Inside an air-driven gripper, this piece stops the piston on its way down. It rests, at height 0, on a spigot with a 32 mm bore and 36.42 mm outside, within a 36.5 mm recess whose shoulder lies 3.6 mm up. It must stay down when air rises from below. A 9.95 mm shaft slides through it. The piston lands with a blow of about 1.4 kN, and then rests with 633 N, on a cushion ring that this piece holds: 22 mm outside, 14.6 mm inside, 2.2 mm high, with a 22.7 mm bead 0.5 to 0.7 mm above its back, and its top at 4.1 mm. If the cushion gives 0.2 mm, the piston's 13.6 mm hub, then at 1.9 mm, must meet metal. From below rises a flange to -0.55 mm, with a recess 26 mm across whose floor comes to -3.05 mm. Air from a 2 mm drilling must pass upward to the hub's surroundings. Yearly need: 2,000.

A blow of 1.4 kN on a ring inside a 32 mm span asks for a stiff disc. It is turned from 6061-T6 bar and anodised.

- The disc is 36.4 mm across and 3.5 mm thick. A boss below, 25 mm across and 2.5 mm deep, uses the space in the rising flange and leaves 4.4 mm of metal behind the cushion.
- The cushion's seat is 22 mm across and 1.6 mm deep, which puts its floor at 1.9 mm, where the hub must land. An undercut of 23.6 mm holds the bead.
- A rebate in the upper rim, 0.7 mm deep, takes a 1 mm O-ring. With the 0.1 mm left under the shoulder it is squeezed by 20 %, and keeps the disc on its spigot.
- The hole is 10.5 mm, clear of the shaft. Beside it a milled groove, 2.5 mm wide, reaches 8 mm from the axis, beyond the hub's edge. Its 6.3 mm² outside the hole is twice the drilling's 3.1 mm². With the piston down, the hub and the cushion leave only 1.2 mm² of it open, but the gap under the hub, at least 0.1 mm at rest, adds some 3 mm² round the hole, so the air still gets through.

CAD program (build123d, mm):

```python
"""Partition. The piston's lower stop. Its rim lies on the spigot at z = 0"""

from build123d import *

EDGE = 0.3  # chamfer of the disc's lower edge and of the seat's mouth
LEAD_IN = 0.5  # chamfer of the boss's edge and of the hole's lower end
RECESS_D = 36.5  # takes the partition and the spigot under it
FLANGE_RECESS_D, FLANGE_RECESS_H = 26, 2.5
PARTITION_H, PARTITION_HOLE, PARTITION_PLAY = 3.5, 10.5, 0.1
RIM_RING_ID = 34
REBATE_H = 0.7
PARTITION_BOSS_D, PARTITION_BOSS_H = FLANGE_RECESS_D - 1, FLANGE_RECESS_H  # wider than the damper's seat, which it backs
AIR_GROOVE_W, AIR_GROOVE_R = 2.5, 8  # beside the shaft: its width and how far out it reaches
SEAT_D, SEAT_H, SEAT_UNDERCUT_D, SEAT_UNDERCUT_H = 22, 1.6, 23.6, 0.8  # a damper's seat
UP = (Align.CENTER, Align.CENTER, Align.MIN)
DOWN = (Align.CENTER, Align.CENTER, Align.MAX)


def half_section(*points):
    """Half section of a turned feature, from (diameter, z) points."""
    with BuildSketch(Plane.XZ) as section:
        with BuildLine():
            Polyline([(d / 2, z) for d, z in points], close=True)
        make_face()
    return section.sketch


def ring_section(inner_d, outer_d, z, height):
    """Half section of a ring or a groove whose lower face lies at z."""
    return half_section((inner_d, z), (outer_d, z), (outer_d, z + height), (inner_d, z + height))


def damper_seat(top):
    """Half section of a damper's seat in the face at z = top: a lead-in, a lip and the undercut behind it."""
    floor = top - SEAT_H
    return half_section((0, top), (SEAT_D + 2 * EDGE, top), (SEAT_D, top - EDGE), (SEAT_D, floor + SEAT_UNDERCUT_H),
                        (SEAT_UNDERCUT_D, floor + SEAT_UNDERCUT_H), (SEAT_UNDERCUT_D, floor), (0, floor))


with BuildPart() as partition:
    Cylinder((RECESS_D - PARTITION_PLAY) / 2, PARTITION_H, align=UP)
    chamfer(partition.edges().sort_by(Axis.Z)[0], EDGE)
    revolve(ring_section(RIM_RING_ID, RECESS_D, PARTITION_H - REBATE_H, REBATE_H), mode=Mode.SUBTRACT)
    Cylinder(PARTITION_BOSS_D / 2, PARTITION_BOSS_H, align=DOWN)
    chamfer(partition.edges().sort_by(Axis.Z)[0], LEAD_IN)
    revolve(damper_seat(PARTITION_H), mode=Mode.SUBTRACT)
    with Locations(Pos(0, 0, -PARTITION_BOSS_H) * Rot(180, 0, 0)):
        CounterSinkHole(PARTITION_HOLE / 2, PARTITION_HOLE / 2 + LEAD_IN, counter_sink_angle=90)
    with BuildSketch(Plane.XY.offset(-PARTITION_BOSS_H)):
        SlotOverall(AIR_GROOVE_R, AIR_GROOVE_W, align=(Align.MIN, Align.CENTER))
    extrude(amount=PARTITION_BOSS_H + PARTITION_H, mode=Mode.SUBTRACT)

result = partition.part
```
